One of two hooks under the head of a dipping arm, in which a work basket hangs.

- Datum: the basket rod's axis, which runs sideways.
- The rod is 20 mm thick with upright flats 16 mm apart, front and rear. It drops in from above and must not turn: the basket reaches 346 mm down and may swing 10 mm at its foot.
- The head's flat underside is 62 mm above the axis and reaches 24 mm to front and rear.
- Pegs under the rod run just outside the hooks, whose outer faces are 130 mm apart.
- Load: 57 N, in the worst case all on one hook.
- Acid vapour and drips, never immersed.
- 40 a year.

The hook is a J, open at the top, so the basket is hung and lifted off without any moving part. Its slot is 16.2 mm wide. The rod's flats are 12 mm high, so 0.2 mm of play lets the basket's foot move 0.2 / 12 x 346 = 6 mm. The front lip rises 8 mm above the axis and so covers the whole flat; the mouth's front corner is rounded to 2 mm.

Polypropylene stands the acid and can be welded to a head of the same material. The rear leg is 14.9 mm thick and 27 mm wide. With all 57 N on one hook, 15.6 mm off the leg's middle, it sees about 1 MPa.

The slot must be accurate and the piece is too thick for sheet, so the profile is milled from a block and the gripped stock faced off. The seat's corners have 4 mm radii, which clear the rod.

CAD program (FreeCAD, mm):

```python
"""Hook. A J in one piece, drawn from the rod's axis: x toward the rear, y up."""

import math
import FreeCAD as App
import Part
from FreeCAD import Vector

ROUTER_R = 5  # round_off's default; each corner here is given its own radius
ARM = 30
HEAD_BASE_T = 12
HEAD_Z = ARM / 2 + HEAD_BASE_T
HOOK_W = 27
HOOK_DROP = 112
HOOK_FRONT = -22
HOOK_BACK = 23
ROD_D, ROD_DROP = 20, 89
HOOK_SLOT = 16.2
HOOK_LIP = 8


def span(u0, u1, v0, v1):
    """The block between these edges, HOOK_W thick."""
    return Part.makeBox(u1 - u0, v1 - v0, HOOK_W, Vector(u0, v0, 0))


def round_off(shape, points, radius=ROUTER_R):
    """Rounds the corners that lie at these points."""
    edges = [e for e in shape.Edges
             if any(math.dist((e.CenterOfMass.x, e.CenterOfMass.y), p) < 0.01 for p in points)]
    return shape.makeFillet(radius, edges)


half, seat_y, foot, top = HOOK_SLOT / 2, -ROD_D / 2, ROD_DROP - HOOK_DROP, ROD_DROP - HEAD_Z
part = span(HOOK_FRONT, HOOK_BACK, foot, HOOK_LIP)
part = part.fuse(span(half, HOOK_BACK, foot, top))
part = part.cut(span(-half, half, seat_y, HOOK_LIP)).removeSplitter()
part = round_off(part, [(HOOK_FRONT, foot)], 10)
part = round_off(part, [(-half, seat_y), (half, seat_y)], 4)
part = round_off(part, [(-half, HOOK_LIP)], 2)

result = part
Part.show(result)
```
